Two AAA cells lie side by side, head to tail, in the plastic drawer of a lock. At the drawer's closed end one piece must join them in series.

Measure from the end wall's face toward the cells, midway between them, with height taken from the door's face.

- Cell axes: 5.3 mm to each side, at height 6.9. One cell presents a 3.7 mm nub, the other a flat end.
- Springs at the far end press each cell this way with 2 to 5 N.
- At most 1 mm of length may be used between wall and cells.
- End wall: 1.6 mm thick, its lower edge at height 2.6 over a notch 6.4 mm wide; 4 mm free behind it. The drawer is 21.4 mm wide inside.
- Current up to 0.6 A.
- Pushed in by hand from the door side; must stay when the cells are out.
- 30,000 drawers a year.

Half-hard brass C260 strip conducts well and bends easily, so one stamping can be conductor and clip; nickel plating keeps its contact faces clean. It is 0.3 mm thick.

A plate of 17 × 7 mm lies flat on the wall and spans both cells. At each axis a dimple stands out 0.5 mm, with a 2.5 mm flat that fits on the nub and gives the flat cell a definite point of contact. Plate and dimple use 0.8 mm of the length.

From the plate's lower edge a 6 mm wide tongue passes through the notch and turns up behind the wall. This hook grips without screw or glue. With parallel sides and a mouth of 1.5 mm the grip would be only 0.1 mm, which an error of 1° in a bend takes away at the tongue's tip, and a square tip would catch on the wall's edge. So the tongue is bent 6° past square: the free mouth is 1.7 mm at the root, where the bends are too stiff to open and must clear the wall, and narrows to 1.2 mm. The wall opens it by 0.4 mm, of which 1° costs 0.1 mm. That takes 4 to 5 N and stresses the bends to about 300 MPa, which half-hard brass springs back from and soft brass wouldn't. The tongue's last 1.6 mm turns outward by 45°, so that its tip starts 0.4 mm clear of the wall and leads the hook over it. The cells' push only presses the plate against the wall, and the hook carries none of it.

CAD program (CadQuery, mm):

```python
"""Bridge contact."""

import cadquery as cq

MOUTH = 1.7  # at the hook's root, clear of the 1.6 wall
CELL_Y = 5.3
CELL_Z = 6.9
STRIP_T, BRIDGE_BEND = 0.3, 0.6
BRIDGE_W, BRIDGE_H, BRIDGE_HOOK, DIMPLE_D, DIMPLE = 17, 7, 6, 2.5, 0.5
BRIDGE_TOP = CELL_Z + BRIDGE_H / 2
BRIDGE_BOTTOM = 1.9 - STRIP_T / 2
BRIDGE_FREE, TONGUE_L = 6, 5  # degrees past square, so that the free hook grips the wall
LEAD_TURN, LEAD_L = 45, 1  # the tip turns outward to pass the wall's edge
OUTER_BEND = BRIDGE_BEND + STRIP_T
BEND_TOP = BRIDGE_BOTTOM + OUTER_BEND


def polar(centre, r, degrees):
    """The point at a distance and an angle from centre."""
    way = 1j ** (degrees / 90)  # cosine and sine
    return centre[0] + r * way.real, centre[1] + r * way.imag


# Centres of the tongue's two bends, and the angle at which the second ends
heel = (MOUTH - BRIDGE_BEND, BEND_TOP)
nose = polar(polar(heel, BRIDGE_BEND + OUTER_BEND, BRIDGE_FREE), TONGUE_L, BRIDGE_FREE + 90)
lead = BRIDGE_FREE + 180 - LEAD_TURN

# The side view of the bent strip, free of the wall
hook = (
    cq.Workplane("XZ")
    .moveTo(-STRIP_T, BRIDGE_TOP)
    .lineTo(-STRIP_T, BEND_TOP)
    .tangentArcPoint((-STRIP_T + OUTER_BEND, BRIDGE_BOTTOM), relative=False)
    .lineTo(heel[0], BRIDGE_BOTTOM)
    .tangentArcPoint(polar(heel, OUTER_BEND, BRIDGE_FREE), relative=False)
    .lineTo(*polar(nose, BRIDGE_BEND, BRIDGE_FREE + 180))
    .tangentArcPoint(polar(nose, BRIDGE_BEND, lead), relative=False)
    .lineTo(*polar(polar(nose, BRIDGE_BEND, lead), LEAD_L, lead - 90))
    .lineTo(*polar(polar(nose, OUTER_BEND, lead), LEAD_L, lead - 90))
    .lineTo(*polar(nose, OUTER_BEND, lead))
    .tangentArcPoint(polar(nose, OUTER_BEND, BRIDGE_FREE + 180), relative=False)
    .lineTo(*polar(heel, BRIDGE_BEND, BRIDGE_FREE))
    .tangentArcPoint((heel[0], BRIDGE_BOTTOM + STRIP_T), relative=False)
    .lineTo(BRIDGE_BEND, BRIDGE_BOTTOM + STRIP_T)
    .tangentArcPoint((0, BEND_TOP), relative=False)
    .lineTo(0, BRIDGE_TOP)
    .close()
    .extrude(BRIDGE_HOOK / 2, both=True)
)

plate = (
    cq.Workplane("YZ", origin=(0, 0, CELL_Z))
    .rect(BRIDGE_W, BRIDGE_H)
    .extrude(-STRIP_T)
)
bridge = hook.union(plate)


def dimple(x, y):
    """A dimple cone, pointing to -X from x."""
    return cq.Workplane(obj=cq.Solid.makeCone(
        DIMPLE_D / 2 + DIMPLE, DIMPLE_D / 2, DIMPLE,
        pnt=cq.Vector(x, y, CELL_Z), dir=cq.Vector(-1, 0, 0),
    ))


for y in (CELL_Y, -CELL_Y):
    bridge = bridge.union(dimple(-STRIP_T, y)).cut(dimple(0, y))

result = bridge
```
